A robot joint's output turns in a crossed roller bearing, and this part holds the bearing's outer ring in the drive's casing. From the casing's front face, the ring, 66 mm outside, stands 0.03 mm proud with its shim; the face has twelve M3 threads on a 74 mm circle, from 15°. A 55 × 62 × 4 mm shaft seal must sit in front of the bearing, and the turning link begins 4.5 mm in front of the face, 82 mm inside and 89 mm outside, with the turning output flange within it at 5 mm. A fixed link with an 82 mm bore slides over the casing from behind and needs a stop at the face's plane. At 252° a 3 mm flat key must find the joint's zero from outside. The joint tilts with 60 N m. 2,000 are made a year.

One flat ring does four jobs: clamp, seal housing, link stop and zero mark. It is 4 mm thick, which houses the full seal and leaves 0.5 mm to the turning link.

The 62 mm bore takes the seal by a press fit and overlaps the bearing's ring by 2 mm all round. The outside is 89 mm, so 3.5 mm of its back face stands beyond the casing and stops the link.

Tilting pulls the most loaded screw with 4 × 60 N m / (12 × 0.074 m) = 270 N, small against an M3 preload of about 2 kN. The screws are countersunk, since a raised head would strike the turning flange.

A notch 3 mm wide and 2 mm deep at the rim takes the key. Its floor is half round, so the key's edge must be rounded to 1.5 mm radius: a square one enters only 0.5 mm. 6061-T6 is strong enough at these loads, and the ring is turned from tube, then drilled and notched.

CAD program (FreeCAD, mm):

```python
"""Retainer large. The casing's front face lies at z = 14, and z runs back into the casing; the retainer's own front is at z = 10."""

import math
import FreeCAD as App
import Part
from FreeCAD import Vector

RETAINER_FRONT = 10
NECK_END = 14
ZERO_KEY = 3
ZERO_DEPTH = 2
CLEARANCE = {2.5: 2.9, 3: 3.4, 4: 4.5, 5: 5.5}
SINK, SUNK = 2.24, 0.2  # head of an ISO 10642 screw in thread diameters, and how far it lies under the face


def spaced(count, first=0):
    return [first + 360 * k / count for k in range(count)]


# Round sizes are diameters
roller = (50, 66, 8)
seal = (55, 62, 4)
barrel = 93
seat = 82
retainer_screws = (12, 3)
zero_angle = 252
spigot = barrel - 4
retainer_circle = (roller[1] + seat) / 2


def polar(d, angle, z=0):
    """The point at that angle on a circle of diameter d."""
    return Vector(d / 2 * math.cos(math.radians(angle)), d / 2 * math.sin(math.radians(angle)), z)


def zero_notch():
    r = ZERO_KEY / 2
    inner = spigot / 2 - ZERO_DEPTH + r
    outer = spigot / 2 + ZERO_DEPTH - r
    z = RETAINER_FRONT
    edges = [
        Part.Arc(Vector(inner, r, z), Vector(inner - r, 0, z), Vector(inner, -r, z)).toShape(),
        Part.LineSegment(Vector(inner, -r, z), Vector(outer, -r, z)).toShape(),
        Part.Arc(Vector(outer, -r, z), Vector(outer + r, 0, z), Vector(outer, r, z)).toShape(),
        Part.LineSegment(Vector(outer, r, z), Vector(inner, r, z)).toShape(),
    ]
    notch = Part.Face(Part.Wire(edges)).extrude(Vector(0, 0, ZERO_DEPTH))
    return notch.rotated(Vector(0, 0, 0), Vector(0, 0, 1), zero_angle)


def retainer_holes():
    thick = NECK_END - RETAINER_FRONT
    count, m = retainer_screws
    d, sink = CLEARANCE[m], round(SINK * m + 2 * SUNK, 2)
    holes = []
    for angle in spaced(count, 45):
        at = polar(retainer_circle, angle, RETAINER_FRONT)
        holes.append(Part.makeCylinder(d / 2, thick, at))
        holes.append(Part.makeCone(sink / 2, d / 2, (sink - d) / 2, at))
    return holes


thick = NECK_END - RETAINER_FRONT
front = Vector(0, 0, RETAINER_FRONT)

retainer = Part.makeCylinder(spigot / 2, thick, front).cut(Part.makeCylinder(seal[1] / 2, thick, front))
retainer = retainer.makeChamfer(0.3, [e for e in retainer.Edges if isinstance(e.Curve, Part.Circle)])
retainer = retainer.cut(zero_notch())
for hole in retainer_holes():
    retainer = retainer.cut(hole)

result = retainer.removeSplitter()
Part.show(result)
```
